- Holds a cooling fan upright inside a cabinet, blowing at the vents in the side cover.
- Datum: the foot plate's top, and the plane on which the fan's inner face lies.
- Fan: 60 square, 25 thick, 60 g, holes 50 apart. Its axis must be 66 above the foot plate, level with the middle of the vents.
- The cover is 35.5 beyond the datum plane; the fan stands on that side.
- The foot plate has two M4 threads, 36 apart, 22 behind the plane.
- Once the cabinet is closed, only the fan's outer side can be reached, with the side cover off.
- Indoor air, some dust.
- Four per vehicle, 200 a year.

This is an angle: a 32 mm foot and an upright 100 high and 68 wide, 4 mm more than the fan on each side. I fold it from 2 mm galvanised sheet. That is stiff enough for a 60 g fan many times over, and it needs no paint inside a cabinet.

The foot points away from the fan, so its two screws stay clear of the fan body. The upright has a 56 mm opening on the fan's axis.

A fan has to be changeable from outside, where nobody can hold a nut behind the sheet. So the bracket gets press-in M4 nuts, in 5.4 mm holes. Two on one diagonal are enough for this weight, and they save two nuts and two long screws per fan. With the fan 25 thick, 10.5 mm remain to the cover.

CAD program (FreeCAD, mm):

```python
"""Fan bracket. z = 0 stands on the foot plate; the fan lies on the face y = 0."""

import math
import FreeCAD as App
import Part
from FreeCAD import Vector

DECK_Z = 210
TOWER_Z = 962
TOP_T = 4
FOOT_PLATE_T, HEAD_PLATE_T = 5, 6
POST_Z = (DECK_Z + FOOT_PLATE_T, TOWER_Z - TOP_T - HEAD_PLATE_T)
FAN = 60
FAN_HOLES = 50
FAN_AT = (110, 338, 281)
FAN_BRACKET_T = 2
Y = Vector(0, 1, 0)
Z = Vector(0, 0, 1)
BOTH = (-1, 1)

CLEAR = {2.5: 2.9, 3: 3.4, 4: 4.5, 5: 5.5, 6: 6.6, 8: 9}
CLINCH = {4: (5.4, 7.9, 2)}  # hole, body and height of a self-clinching nut


def strip(depth, height, t, r, x):
    """Section of bent sheet: a foot and an upright of thickness t, and r is the inner radius."""
    outer = r + t
    c = Vector(x, -outer, outer)  # centre of the bend
    bend = Vector(0, math.sqrt(0.5), -math.sqrt(0.5))
    heel, back = Vector(x, -outer, 0), Vector(x, 0, outer)
    inner_back, inner_heel = Vector(x, -t, outer), Vector(x, -outer, t)
    top, inner_top = Vector(x, 0, height), Vector(x, -t, height)
    toe, inner_toe = Vector(x, -depth, 0), Vector(x, -depth, t)
    edges = [
        Part.LineSegment(toe, heel).toShape(),
        Part.Arc(heel, c + bend * outer, back).toShape(),
        Part.LineSegment(back, top).toShape(),
        Part.LineSegment(top, inner_top).toShape(),
        Part.LineSegment(inner_top, inner_back).toShape(),
        Part.Arc(inner_back, c + bend * r, inner_heel).toShape(),
        Part.LineSegment(inner_heel, inner_toe).toShape(),
        Part.LineSegment(inner_toe, toe).toShape(),
    ]
    return Part.Face(Part.Wire(edges))


high = FAN_AT[2] - POST_Z[0]
FAN_BRACKET_HOLES = [Vector(s * FAN_HOLES / 2, 0, high + s * FAN_HOLES / 2) for s in BOTH]

half = FAN / 2 + 4
bracket = strip(32, high + half, FAN_BRACKET_T, 2, -half).extrude(Vector(2 * half, 0, 0))

cutters = [Part.makeCylinder(FAN / 2 - 2, FAN_BRACKET_T, Vector(0, 0, high), -Y)]
cutters += [Part.makeCylinder(CLEAR[4] / 2, FAN_BRACKET_T, Vector(x, -22, 0), Z) for x in (-18, 18)]
cutters += [Part.makeCylinder(CLINCH[4][0] / 2, FAN_BRACKET_T + 1, p, -Y) for p in FAN_BRACKET_HOLES]
for cutter in cutters:
    bracket = bracket.cut(cutter)

result = bracket
Part.show(result)
```
